- Carries a helical pinion in front of a servo motor and takes its torque from the motor's shaft. Distances run forward from the motor's mounting face.
- Motor shaft: 16 h6, ends at 40; its 20 mm shoulder stands at 3.
- Clamp ring: bore 19, 11 wide, close to that shoulder; one M5 screw squeezes it with 6 kN. A 3 mm pin in it keeps it in place.
- Bearing: 25 x 47 x 12, from 34.1 to 46.1, fitted from the front.
- Lip seal for a 25 h11 shaft, from 50 to 57.
- Pinion: bore 12, from 72 to 85, with a 4 x 4 x 10 key.
- Loads at the pinion: 7.16 N m, 515 N across, 147 N along; 5,000 rpm.
- 5,000 a year.

The rear is a sleeve over the motor shaft, and the front is solid. The 16 bore ends at 41.5 and the sleeve at 4.5, so it stays 1.5 clear of the shaft's end and shoulder and only the clamp holds it.

A slit 2 wide and 24 long lets the ring squeeze the sleeve, whose wall is 1.5 there. At a friction of 0.12, 0.12 x 6,000 x 0.016 = 11.5 N m. A 3.3 hole opposite the slit takes the ring's pin with play, so it doesn't hinder the squeeze.

The bearing comes over the seal's track. The track is therefore ground to 24.95, within the seal's range but under the bearing's bore. A collar of 30 and a circlip groove hold the bearing.

At the keyed 12 mm seat, 515 x 6.5 N mm of bending and 7.16 N m come to about 50 MPa. Ahead of the ring the slit sleeve is 3 thick, and the torque puts about 3 x 7,160 / (58 x 3²) = 41 MPa of shear in it. C45, turned and ground, has ample reserve; only the seal's track is hardened.

The part in build123d (millimetres):

```python
"""Pinion shaft. z = 0 is the motor's mounting face and z runs back into the motor, so distances forward are negative."""

import math
from build123d import *

PILOT_H = 3
LEAD_IN = 0.4
PRESS = 0.03
BEARING_FIT = 0.01
PINION_BEARING = (25, 47, 12, 32)
PINION_BEARING_Z = -46.1
SHAFT_D = 16
SHAFT_END_Z = -40
SMALL_KEY = 4
SMALL_KEY_L = 10
SMALL_KEY_DEPTH = 2.5
CLIP_GROOVE_W = 1.3
CLIP_25_GROOVE = 23.9
SEAL_TRACK_D = 24.95  # within the seal's 25 h11, and under the bore of the bearing that passes over it
PINION_Z = -85
PINION_W = 13
PINION_BORE = 12
TIP_Z = -86.5
CENTRE_HOLE_D = 3
KEYWAY_ANGLE = 149
SLEEVE_D, SLEEVE_BODY_D, SLEEVE_COLLAR_D, SLEEVE_COLLAR_L, SLIT_W, SLIT_L = 19, 22, 30, 3, 2, 24
CLAMP_W = 11
CLAMP_TURN = -5
CLAMP_PIN_HOLE_D = 3.3
SLEEVE_ROOM = 1.5  # from the motor shaft's shoulder and from its end
SLEEVE_END_Z = -PILOT_H - SLEEVE_ROOM
CLAMP_Z = SLEEVE_END_Z - CLAMP_W / 2
SLIT_ANGLE = 180 + CLAMP_TURN - KEYWAY_ANGLE


def polar(r, angle):
    return r * math.cos(math.radians(angle)), r * math.sin(math.radians(angle))


def lean(height, angle):
    return abs(height) * math.tan(math.radians(angle))


def section(points, rounds=()):
    """A half section through the axis from (radius, z) points; rounds: (point number, radius)."""
    with BuildSketch(Plane.XZ) as sketch:
        with BuildLine():
            Polyline(*points, close=True)
        make_face()
        for k, radius in rounds:
            fillet(sketch.vertices().sort_by_distance((*points[k], 0))[0], radius)
    return sketch.sketch


def ring_section(bore, d, z0, z1, edge=0):
    a, b = bore / 2, d / 2
    if not edge:
        return section([(a, z0), (b, z0), (b, z1), (a, z1)])
    return section([(a + edge, z0), (b - edge, z0), (b, z0 + edge), (b, z1 - edge), (b - edge, z1), (a + edge, z1), (a, z1 - edge), (a, z0 + edge)])


def circles(plane, places, d):
    with BuildSketch(plane) as sketch:
        with Locations(*places):
            Circle(d / 2)
    return sketch.sketch


def facing_out(r, angle, z):
    """A plane that touches the cylinder of radius r, with its normal outward."""
    return Plane(origin=(*polar(r, angle), z), x_dir=(0, 0, 1), z_dir=(*polar(1, angle), 0))


PINION_SHOULDER_Z = PINION_Z + PINION_W
PINION_KEY_Z = PINION_Z + PINION_W / 2
SLEEVE_BORE_Z = SHAFT_END_Z - SLEEVE_ROOM


def pinion_shaft_outline():
    """(radius, z) from the pinion's end to the slit sleeve."""
    seat, journal, collar = (PINION_BORE + PRESS) / 2, (PINION_BEARING[0] + BEARING_FIT) / 2, PINION_BEARING_Z + PINION_BEARING[2]
    track = SEAL_TRACK_D / 2
    return [(seat - 0.5, TIP_Z), (seat, TIP_Z + 0.5), (seat, PINION_SHOULDER_Z), (track - 0.6, PINION_SHOULDER_Z), (track, PINION_SHOULDER_Z + 1.5),
            (track, PINION_BEARING_Z), (journal, PINION_BEARING_Z + LEAD_IN), (journal, collar),
            (SLEEVE_COLLAR_D / 2, collar), (SLEEVE_COLLAR_D / 2, collar + SLEEVE_COLLAR_L), (SLEEVE_BODY_D / 2, collar + SLEEVE_COLLAR_L), (SLEEVE_BODY_D / 2, SLEEVE_END_Z - CLAMP_W),
            ((SLEEVE_D - 0.02) / 2, SLEEVE_END_Z - CLAMP_W), ((SLEEVE_D - 0.02) / 2, SLEEVE_END_Z - LEAD_IN), (SLEEVE_D / 2 - LEAD_IN, SLEEVE_END_Z)]


def keyway(radius, z, length, width):
    """A round-ended seat on the +x side of a shaft, drawn on its floor."""
    with BuildSketch(Plane.YZ.offset(radius)) as sketch:
        with Locations((0, z)):
            SlotOverall(length, width, rotation=90)
    return sketch.sketch


r, centre = SHAFT_D / 2, CENTRE_HOLE_D / 2
with BuildPart() as part:
    hollow = [(r + LEAD_IN, SLEEVE_END_Z), (r, SLEEVE_END_Z - LEAD_IN), (r, SLEEVE_BORE_Z), (r - 0.5, SLEEVE_BORE_Z), (r - 0.5, SLEEVE_BORE_Z - 0.5), (0, SLEEVE_BORE_Z - 0.5 - lean(r - 0.5, 20))]
    revolve(section([(0, TIP_Z + centre / math.tan(math.radians(30))), (centre, TIP_Z), *pinion_shaft_outline(), *hollow]), Axis.Z)
    revolve(ring_section(CLIP_25_GROOVE, SLEEVE_COLLAR_D, PINION_BEARING_Z - CLIP_GROOVE_W, PINION_BEARING_Z), Axis.Z, mode=Mode.SUBTRACT)
    extrude(keyway(PINION_BORE / 2 - SMALL_KEY_DEPTH, PINION_KEY_Z, SMALL_KEY_L, SMALL_KEY), SMALL_KEY, mode=Mode.SUBTRACT)
    extrude(keyway(0, SLEEVE_END_Z, 2 * SLIT_L, SLIT_W).rotate(Axis.Z, SLIT_ANGLE), SLEEVE_BODY_D, mode=Mode.SUBTRACT)
    extrude(circles(facing_out(0, SLIT_ANGLE + 180, CLAMP_Z), [(0, 0)], CLAMP_PIN_HOLE_D), SLEEVE_D, mode=Mode.SUBTRACT)

result = part.part
```
